At the low end of a belt conveyor that slides under a lying person, this cap finishes the left rail and guides the end roller's fixed axle. Two a year.

Datum: the rail's end at mid-height, x outward; y is measured from the belt's centre line.
- Rail: tube 30 x 40 x 2 mm, y 208 to 238, outer corners of 8 mm. It has a hole for a 4.2 mm tapping screw in its outer side at x -15.
- Axle: 20 mm thick, ending at y 202, normally at x 60. It must travel 10 mm in and 12 mm out for belt tension.
- An M8 screw through the axle at y 186 pushes on a 20 mm spring, which starts inside the rail's end plane and takes the belt's pull. Its 13 mm head is turned from the tip.
- A roller spacer ends at y 167.5. The belt's surfaces are at z ±22.5; stay inside them.

Half of a 100 kg person, 467 N, may press on the axle. Skin and clothing touch the cap.

Because screw and spring carry the belt's pull, the cap only guides the axle and bears the person's weight. That makes plastic possible, and round edges in it are kind to skin.

A plug of 25.6 x 35.6 mm goes 30 mm into the rail and is held by one screw. At the outer end of its travel the axle lies 72 mm beyond the rail's end, so 467 N gives 34 N m where the plug enters: about 7 MPa. The axle also sits inboard of the rail, and that twist puts about 10 MPa on the outer wall beside the pocket. Both are low for PA12.

The axle runs in a slot 20.4 mm high with the full 22 mm of travel. A 21 mm bore behind it clears the spring, and a 14 mm bore in front lets the screw's head and a key in. The body is 44 mm high, from z -22 to 22, so it stays 0.5 mm inside the belt's surfaces. The tip is a half-round of 22 mm, and the outer edges are rounded by 9 mm. Left square, the edges beside the belt, the mouth of the front bore and the rear edge would scrape skin and catch clothing. So the edges beside the belt are rounded by 3 mm, and the bore's mouth and the rear edge by 2 mm. The body stands 2 mm proud of the rail's top, outer side and underside, and the rear round runs down to them. With its top level with the rail's, that round would open a groove 2 mm deep in front of the rail's square end, and clothing that the belt draws up could catch there. The slot's mouth stays square: the roller's spacer, 23 mm across, has only 1.3 mm of face to bear on above and below it.

Crossing bores and a blind slot suit sintering, without supports or tooling. A pocket from below removes some of the thick middle.

The part in CadQuery (millimetres):

```python
"""Left tip cap."""

import cadquery as cq

TUBE_WALL = 2
TAPPING_PILOT = 3.4
BEARINGS = {"608": (8, 22, 7, 12.5), "6001": (12, 28, 8, 17.1), "6002": (15, 32, 9, 20.4), "6804": (20, 32, 7, 23.8)}  # bore, outside, width, inner ring
BED_RAIL_W = 30
BED_RAIL_H = 40
BED_RAIL_R = 8
BED_RAIL_X1 = 1085
BED_IN = 208
BED_OUT, BED_RAIL_Y = BED_IN + BED_RAIL_W, BED_IN + BED_RAIL_W / 2
TIP_ROLLER_X = 1145
SLIP = 0.02
TIP_AXLE_D = BEARINGS["6804"][0] - SLIP
TIP_AXLE_L = 404
CAP_IN, CAP_X1, CAP_UNDER, CAP_TOP, CAP_PLUG, CAP_SCREW_X = 168, 1178, -22, 22, 30, 1070
TAKE_UP = (-10, 12)
TENSION_Y = 186
DIE_SPRING = (10, 20, 57)
CAP_HEAD = {3: 5.5, 4: 7, 5: 8.5, 6: 10, 8: 13, 10: 16}

length, axle = CAP_X1 - BED_RAIL_X1, TIP_ROLLER_X - BED_RAIL_X1

cap = (
    cq.Workplane("XZ", origin=(0, CAP_IN, 0))
    .moveTo(0, CAP_UNDER)
    .lineTo(length - CAP_TOP, CAP_UNDER)
    .threePointArc((length, 0), (length - CAP_TOP, CAP_TOP))
    .lineTo(0, CAP_TOP)
    .close()
    .extrude(-(BED_OUT + 2 - CAP_IN))
)
cap = cap.faces(">Y").edges("not <X").fillet(9)
cap = cap.faces("<Y").edges("not <X").fillet(3)  # beside the belt
cap = cap.faces("<X").edges().fillet(2)  # the rear edge, down to the rail's faces

plug = (
    cq.Workplane("YZ", origin=(0, BED_RAIL_Y, 0))
    .rect(BED_RAIL_W - 2 * TUBE_WALL - 0.4, BED_RAIL_H - 2 * TUBE_WALL - 0.4)
    .extrude(-CAP_PLUG)
    .edges("|X")
    .fillet(BED_RAIL_R - TUBE_WALL)
    .faces("<X")
    .edges()
    .chamfer(1)
)
cap = cap.union(plug)

axle_slot = (
    cq.Workplane("XZ", origin=(axle + sum(TAKE_UP) / 2, CAP_IN, 0))
    .slot2D(TAKE_UP[1] - TAKE_UP[0] + TIP_AXLE_D + 0.42, TIP_AXLE_D + 0.42)
    .extrude(-(TIP_AXLE_L / 2 + 1 - CAP_IN))
)
spring_bore = (
    cq.Workplane("YZ", origin=(0, TENSION_Y, 0))
    .circle((DIE_SPRING[1] + 1) / 2)
    .extrude(axle + TAKE_UP[0])
)
head_bore = (
    cq.Workplane("YZ", origin=(length + 1, TENSION_Y, 0))
    .circle((CAP_HEAD[8] + 1) / 2)
    .extrude(-(length + 1 - axle))
)
cap = cap.cut(axle_slot).cut(spring_bore).cut(head_bore)

mouth = cq.Vector(length, TENSION_Y, 0)
cap = cap.edges().filter(lambda e: (e.Center() - mouth).Length < 8).fillet(2)  # the bore's mouth

screw_bore = (
    cq.Workplane("XZ", origin=(CAP_SCREW_X - BED_RAIL_X1, BED_OUT, 0))
    .circle(TAPPING_PILOT / 2)
    .extrude(16)
)
core = (
    cq.Workplane("XY", origin=(4, TENSION_Y + 14, CAP_UNDER))
    .box(16, BED_OUT - 12 - (TENSION_Y + 14), CAP_TOP - 6 - CAP_UNDER, centered=False)
)
cap = cap.cut(screw_bore).cut(core)  # cored from below

result = cap
```
